To tension a track, two M8 screws push an idler's axle back along slots, one at each end. This part takes the push at one end and lets a nut clamp the axle once it is set. The axle's end is an M16 thread in a slot 16.5 mm wide, and stands 43 mm out from the slotted plate. The screw lies in the plate's plane direction, square to the axle, with its centre 11 mm out from the plate; its tip meets the part 15 mm from the axle's centre. A 3 mm washer and a lock nut 19.6 mm high follow on the thread. The push is up to 1.1 kN, in mud and water. 1,200 are needed a year.

The screw must not press on the axle's thread, and the nut must clear the screw. A plain collar between plate and nut does both.

It is 30 mm in diameter, which puts its side at the screw's tip and laps the slot by 6.75 mm on each edge. The bore is 16.5 mm, a loose fit over the thread.

Length has two limits. The screw's far edge is 15 mm from the plate, and washer and nut leave 20.4 mm of thread. At 18 mm the tip bears fully on the collar, and 2.4 mm of thread still shows past the nut.

The side is left round, so the collar needs no setting: any part of it can face the screw. Mild steel S235 is enough for 1.1 kN through a 6.75 mm wall. It is turned from 30 mm bar, chamfered 0.5 mm outside and zinc plated.

The model, in build123d:

```python
"""Axle collar."""

import math
from build123d import *

SLOT_W = 16.5
COLLAR_D = 30
COLLAR_L = 18


def polar(r, degrees, about=(0, 0)):
    return about[0] + r * math.cos(math.radians(degrees)), about[1] + r * math.sin(math.radians(degrees))


def heading(a, b):
    return math.degrees(math.atan2(b[1] - a[1], b[0] - a[0]))


def chamfered(profile):
    """A lathe profile of (radius, z) corners; a third number is that corner's chamfer."""
    points = []
    for before, corner, after in zip([profile[-1], *profile], profile, [*profile[1:], profile[0]]):
        here = corner[:2]
        points += [polar(corner[2], heading(here, other), here) for other in (before, after)] if len(corner) > 2 else [here]
    return points


def outline(points, plane=Plane.XY):
    """A closed outline; a third number is that corner's radius."""
    with BuildSketch(plane) as sketch:
        with BuildLine():
            Polyline(*[p[:2] for p in points], close=True)
        make_face()
        for x, y, radius in (p for p in points if len(p) > 2):
            fillet(sketch.vertices().sort_by_distance((x, y, 0))[0], radius)
    return sketch.sketch


def lathe_section(profile):
    return outline(chamfered(profile), Plane.XZ)


COLLAR_PROFILE = [(SLOT_W / 2, 0), (COLLAR_D / 2, 0, 0.5), (COLLAR_D / 2, COLLAR_L, 0.5), (SLOT_W / 2, COLLAR_L)]
profile = COLLAR_PROFILE

with BuildPart() as piece:
    revolve(lathe_section(profile), Axis.Z)

result = piece.part
```
